The rear of an oil tank is a pleated cooling wall, which would stretch like a bellows if the two end walls, 1,268 mm apart inside, pulled on it, so four ties have to hold those walls together just in front of the pleats, 800 a year. They sit level with ribs on the end walls, and the top one serves the tallest strip of wall, 467 high; at the 50 kPa test it takes half the pressure on a wall 512 wide, 0.05 × 256 × 467 = 6.0 kN. In the cold the gas in the shut tank falls to 35 kPa below the air outside, and the walls then push on the same tie with 0.035 × 256 × 467 = 4.2 kN. The core is lowered past them and leaves 16 between itself and the pleated wall, and hot oil has to keep flowing into the fins, whose mouths are 1,517 high.

This is a plain straight member, pulled at the test and pushed in the cold, so it is S235 flat bar sawn to the 1,268 mm between the end walls. Nothing has to be drilled or bent.

The core decides which way the section lies. Of the 16 mm between core and pleats, a bar 6 thick leaves about 10 for lowering the core. Lying flat, the same bar would be in its way.

The section of 80 × 6 carries at most 6,000/480 = 12.5 MPa, so strength does not govern. Its 80 mm height gives a long joint on each end wall, which spreads the pull into the plate beside the rib.

Buckling under the push governs. With its ends held stiffly, the bar buckles at 4π² × 210,000 × 1,440/1,268² = 7.4 kN, 1.8 times the 4.2 kN. On hinged ends it would buckle at 1.9 kN, so the welds to the end walls must hold it stiffly, and tacks won't do.

The bars do cross the fins' mouths. Four of them cover 320 of the 1,517 mm, and the oil enters and leaves through the rest.

CAD program (build123d, mm):

```python
"""Wall tie. Holds the end walls together across the fin wall, whose pleats bear no pull.

It is drawn lying on its wide face: in the tank, y points up and z toward the core.
"""

from build123d import *

TANK_L = 1280
TANK_T = 6
ROOM_L = TANK_L - 2 * TANK_T
WALL_TIE = (80, 6)
CUT = Mode.SUBTRACT
THROUGH = (-4000, 4000)
XY = Plane.XY
CENTRE = [(0, 0)]


def about(size, middle=0):
    return middle - size / 2, middle + size / 2


def mid(span):
    return (span[0] + span[1]) / 2


def raise_sketch(sketch, span, plane, mode):
    extrude(plane.offset(min(span)) * sketch, abs(span[1] - span[0]), dir=plane.z_dir, mode=mode)


def block(xs, ys, zs, r=0, at=CENTRE, plane=XY, mode=Mode.ADD):
    with BuildSketch() as outline:
        with Locations(*[(x + mid(xs), y + mid(ys)) for x, y in at]):
            size = abs(xs[1] - xs[0]), abs(ys[1] - ys[0])
            RectangleRounded(*size, r) if r else Rectangle(*size)
    raise_sketch(outline.sketch, zs, plane, mode)


def rounds(d, span, at=CENTRE, plane=XY, mode=Mode.ADD):
    with BuildSketch() as circles:
        with Locations(*at):
            Circle(d / 2)
    raise_sketch(circles.sketch, span, plane, mode)


def holes(d, at=CENTRE, span=THROUGH, plane=XY):
    rounds(d, span, at, plane, CUT)


def flat(wide, high, thick, hole=0, at=CENTRE, r=0):
    """A plain plate or flat bar standing on z = 0."""
    with BuildPart() as plate:
        block(about(wide), about(high), (0, thick), r)
        if hole:
            holes(hole, at)
    return plate.part


result = flat(ROOM_L, *WALL_TIE)
```
